- Closes the outer end of a drone's arm tube, where the leads of the motor's speed controller enter.
- Tube: carbon, 35 mm outside and 32 mm inside. Datum: its end face and axis.
- An M4 screw comes in from above, 26 mm inside the tube's end; its tip stops 14 mm from the axis. It may hold the plug.
- Three leads (4.5, 4.5 and 2.5 mm) leave about 8 mm above the axis. Their largest plug, 15.6 × 8.2 mm, is already fitted and must pass.
- A bought split rubber gland then closes the opening. It suits a 20 mm hole in a wall of about 4 mm, and its flange is 23 mm across.
- No load beyond the pull of the leads; rain and spray mist outside.
- The plug may stand up to 5 mm out of the tube.
- 600 a year.

Nothing here carries much load, so ABS is enough, and at 600 a year it is turned from bar without a mould.

A 3 mm flange covers the tube's end. Behind it a 31.6 mm spigot slides into the 32 mm bore. The spigot is 31 mm long so that it reaches past the screw at 26 mm. A 4.2 mm hole in its top takes the screw's tip, which holds the plug without a fastener of its own.

The spigot is hollowed to 28 mm, leaving a 1.8 mm wall and room for the leads. The end wall is 4 mm thick, to suit the gland.

The 20 mm hole passes the largest plug, whose diagonal is 17.6 mm. It sits 3.5 mm above the axis, toward the leads; at 4 mm it would touch the hollow's wall.

The part in CadQuery (millimetres):

```python
"""Arm plug. Its flange stands on z = 0, the end of the tube, whose axis is z and whose top looks to -x."""

import cadquery as cq

TUBE_D = 35
TUBE_END = 668
MOTOR_CLAMP_X = (642, 662)
MOTOR_KEY_X = MOTOR_CLAMP_X[0]
KEY_HOLE = 4.2
PLUG_FLANGE, PLUG_SPIGOT, PLUG_D, PLUG_BORE, PLUG_HOLLOW = 3, 31, 31.6, 28, 30  # the motor's key screw also holds the plug
GLAND_D = 20
GLAND_Z = 3.5


plug = (
    cq.Workplane("XZ")
    .polyline([(0, PLUG_FLANGE), (TUBE_D / 2 - 1, PLUG_FLANGE), (TUBE_D / 2, PLUG_FLANGE - 1), (TUBE_D / 2, 0), (PLUG_D / 2, 0), (PLUG_D / 2, 0.6 - PLUG_SPIGOT),
               (PLUG_D / 2 - 0.6, -PLUG_SPIGOT), (PLUG_BORE / 2, -PLUG_SPIGOT), (PLUG_BORE / 2, PLUG_HOLLOW - PLUG_SPIGOT), (0, PLUG_HOLLOW - PLUG_SPIGOT)])
    .close()
    .revolve(360, (0, 0, 0), (0, 1, 0))
    .faces(">Z")
    .workplane(origin=(-GLAND_Z, 0, PLUG_FLANGE))
    .hole(GLAND_D)
)
key_hole = cq.Workplane("YZ", origin=(0, 0, MOTOR_KEY_X - TUBE_END)).circle(KEY_HOLE / 2).extrude(-TUBE_D)

result = plug.cut(key_hole)
```
